A hydraulic tank for about 20 litres is 240 x 286 mm outside and has walls 330 mm high between a floor plate and a top rim. Two half-walls meet in the vertical plane that halves the 286 mm. Yours is the half with the pipe connections. Measure from that plane and from the floor plate's upper side.

- Suction pipe, 36 mm outside: its axis is level, 103 mm up, and enters one side wall at 45°: the left one, as you face the end wall from outside. It crosses the outer face at 71 mm from the plane and leans toward the plane inside.
- Leak oil port, 8 mm: same side wall, 109 mm from the plane, 162 mm up.
- Second leak oil port, 8 mm: end wall, 78 mm from its middle toward that side, 320 mm up.

The other half is 3 mm thick. The tank must stay oil-tight under a breaker's shaking. 150 a year.

Folding half the tank from one sheet leaves only two upright seams, and the corners are bent instead of welded. The sheet is 3 mm S355, matched to the other half, so the seams join equal edges.

Two right-angle bends with a 6 mm inside radius make a U, 240 mm wide and 143 mm deep. The pressure is only that of 330 mm of oil, about 3 kPa, so the thickness serves welding and shaking more than pressure.

A 36 mm pipe that crosses the sheet at 45° needs a long hole: 36 / cos 45° plus 3 mm for the thickness is 53.9 mm. The laser cuts an ellipse of 54.5 x 36.6 mm. As drawn, that leaves 0.3 mm at the ends of both axes, but only about 0.01 mm between them, 15 mm above and below the pipe's axis, so a pipe or a cut that is 0.1 mm out jams there. Before it is made, the ellipse must grow to 55.2 x 37 mm, which leaves at least 0.2 mm all round for the weld. Its centre lies at 69.5 mm, since the pipe has moved 1.5 mm by the middle of the sheet. The two 8 mm ports are cut square.

The model, in FreeCAD:

```python
"""Tank inner wall."""

import FreeCAD as App
import Part
from FreeCAD import Vector
from math import cos, radians, tan

SLIP = 0.4
BEND = {2: 3, 3: 6, 4: 8, 5: 10, 6: 14, 8: 18}  # inside radius by thickness
DECK_Z = 350
RING_H = 55
RECESS = 4
RING_Z = DECK_Z - RECESS
RING_PAD_Z = RING_Z + RING_H - RECESS
RING_PAD_T = 25
FLOOR = RING_PAD_Z + RING_PAD_T
TANK_X, TANK_Y, TANK_L, TANK_W, TANK_H, TANK_T, TANK_END = 368, 199, 240, 286, 330, 3, 6
STUB_Y = 128
STUB_Z = 531
STUB_SKEW = 45
STUB_D = 36
DRAIN_X = 290
DRAIN_Z = 748
LEAK_Y = 90
LEAK_Z = 590


def block(x, y, r):
    """A block from -x to x and from 0 to y, with its two upright edges at y rounded."""
    box = Part.makeBox(2 * x, y, TANK_H, Vector(-x, 0, 0))
    corners = [e for e in box.Edges
               if e.BoundBox.ZLength > TANK_H / 2 and e.CenterOfMass.y > y / 2]
    return box.makeFillet(r, corners)


def tank_wall():
    x, y = TANK_L / 2 - TANK_T, TANK_W / 2 - TANK_T
    r = BEND[TANK_T]
    return block(x + TANK_T, y + TANK_T, r + TANK_T).cut(block(x, y, r))


shift = TANK_T / 2 * tan(radians(STUB_SKEW))
centre = Vector(0, TANK_Y - STUB_Y - shift, STUB_Z - FLOOR - TANK_END)
ellipse = Part.Ellipse(
    centre + Vector(0, (STUB_D + SLIP) / 2 / cos(radians(STUB_SKEW)) + shift, 0),
    centre + Vector(0, 0, STUB_D / 2 + 0.3),
    centre,
)
stub = Part.Face(Part.Wire([ellipse.toShape()])).extrude(Vector(TANK_L, 0, 0))
leak = Part.makeCylinder(8 / 2, TANK_L, Vector(0, TANK_Y - LEAK_Y, LEAK_Z - FLOOR - TANK_END), Vector(1, 0, 0))
drain = Part.makeCylinder(8 / 2, TANK_W, Vector(TANK_X - DRAIN_X, 0, DRAIN_Z - FLOOR - TANK_END), Vector(0, 1, 0))

result = tank_wall().cut(stub).cut(leak).cut(drain)
Part.show(result)
```
